A welder sets the table's tilt, then locks it with a hand lever. This part does the gripping.

It sits on the outer face of a 10 mm upright, round a steel drum 59.95 mm in diameter that turns with the cradle. The drum runs from 2.5 to 21.5 mm off that face. The upright has two M8 threads 39 mm from the axis, at 60 and 120 degrees above the horizontal.

The lever is bought: M8 x 50 stud, 63 mm arm, pulled with up to 100 N. It should hang below the axis. A spacer 13 mm across and 23 mm long goes under it.

The grip should hold about 65 N·m and put no load on the bearing beside it. Another lever sweeps past 26 mm from the upright, and a rod passes with its near side at 66 mm radius. Make 200 a year.

A slit collar squeezes the drum from all round, so the clamping force stays within collar and drum and none reaches the bearing. That holds only if the collar is centred on the drum. At assembly the lever draws it shut first, and only then are the two fixing screws tightened; their 9 mm holes leave 0.5 mm each way for this. Bolted down off centre, it would push the drum against the bearing.

It is turned from thick S235 tube: 96 mm outside, 60 mm bore, 22 mm long, which leaves 4 mm to the passing lever. The drilling and tapping come before the slit.

The 3 mm slit is at the bottom and both fixing screws are at the top, so the jaws are free to close. The screw heads sink 9 mm into the face. The lever's stud crosses the slit 39 mm below the axis. The far jaw is tapped M8; the near one has a 9 mm hole and a flat seat, 14 mm wide, for the spacer.

100 N on 63 mm is 6.3 N·m, which gives 6.3 / (0.2 x 0.008) = 3.9 kN in the screw. Part of that closes the play. Holding 65 N·m is an estimate to be tested.

CAD program (OpenSCAD, mm):

```openscad
// Clamp boss.

$fn = 96;

EDGE = 0.5;  // lead-in chamfer
BOSS_EDGE = 1;
M8 = 8;
PITCH = 1.25;
CORE = 6.8;  // tap drill
CLEAR = 9;
BOSS_D = 96;
BOSS_L = 22;
DRUM_D = 60;
BOSS_PCD = 78;
BOSS_ANGLES = [60, 120];  // two M8 hold its back to the upright
BOSS_CBORE = [14, 9];  // diameter, depth
BOSS_SLIT = 3;
CLAMP_AT = 12;  // the screw's place from the upright
CLAMP_FACE = 13;  // its seat from the slit
CLAMP_THREAD = 17;  // its thread's end from the slit
eps = 0.01;

// The ring, chamfered at both ends of its outside and its bore.
module ring() {
    rotate_extrude($fn = 240)
        polygon([
            [BOSS_D / 2 - BOSS_EDGE, 0],
            [BOSS_D / 2, BOSS_EDGE],
            [BOSS_D / 2, BOSS_L - BOSS_EDGE],
            [BOSS_D / 2 - BOSS_EDGE, BOSS_L],
            [DRUM_D / 2 + EDGE, BOSS_L],
            [DRUM_D / 2, BOSS_L - EDGE],
            [DRUM_D / 2, EDGE],
            [DRUM_D / 2 + EDGE, 0]
        ]);
}

// A counterbored through hole, down from the top of the boss.
module counterbore_hole() {
    translate([0, 0, -eps])
        cylinder(d = CLEAR, h = BOSS_L + 2 * eps);
    translate([0, 0, BOSS_L - BOSS_CBORE[1]])
        cylinder(d = BOSS_CBORE[0], h = BOSS_CBORE[1] + eps);
}

// A tapped hole below z = 0: thread, run-out and the drill's point.
module tapped(d, depth) {
    drilled = depth + 1.5 * PITCH;
    rotate_extrude()
        polygon([
            [0, -drilled - 0.3 * CORE],
            [CORE / 2, -drilled],
            [CORE / 2, -depth],
            [d / 2, -depth],
            [d / 2, 0],
            [0, 0]
        ]);
}

difference() {
    ring();

    for (angle = BOSS_ANGLES)
        translate([BOSS_PCD / 2 * cos(angle), BOSS_PCD / 2 * sin(angle), 0])
            counterbore_hole();

    // the far jaw is tapped, the spacer bears on the near one
    translate([0, -BOSS_PCD / 2, CLAMP_AT])
        rotate([0, 90, 0]) {
            tapped(M8, CLAMP_THREAD);
            cylinder(d = CLEAR, h = CLAMP_FACE + eps);
        }

    // the spacer's seat, open to the outside
    translate([CLAMP_FACE, 0, 0])
        rotate([90, 0, 90])
            linear_extrude(BOSS_D / 2)
                hull()
                    for (y = [-BOSS_PCD / 2, -BOSS_D + BOSS_PCD / 2])
                        translate([y, CLAMP_AT])
                            circle(d = BOSS_CBORE[0]);

    // the slit
    translate([-BOSS_SLIT / 2, -BOSS_D, -eps])
        cube([BOSS_SLIT, BOSS_D, BOSS_L + 2 * eps]);
}
```
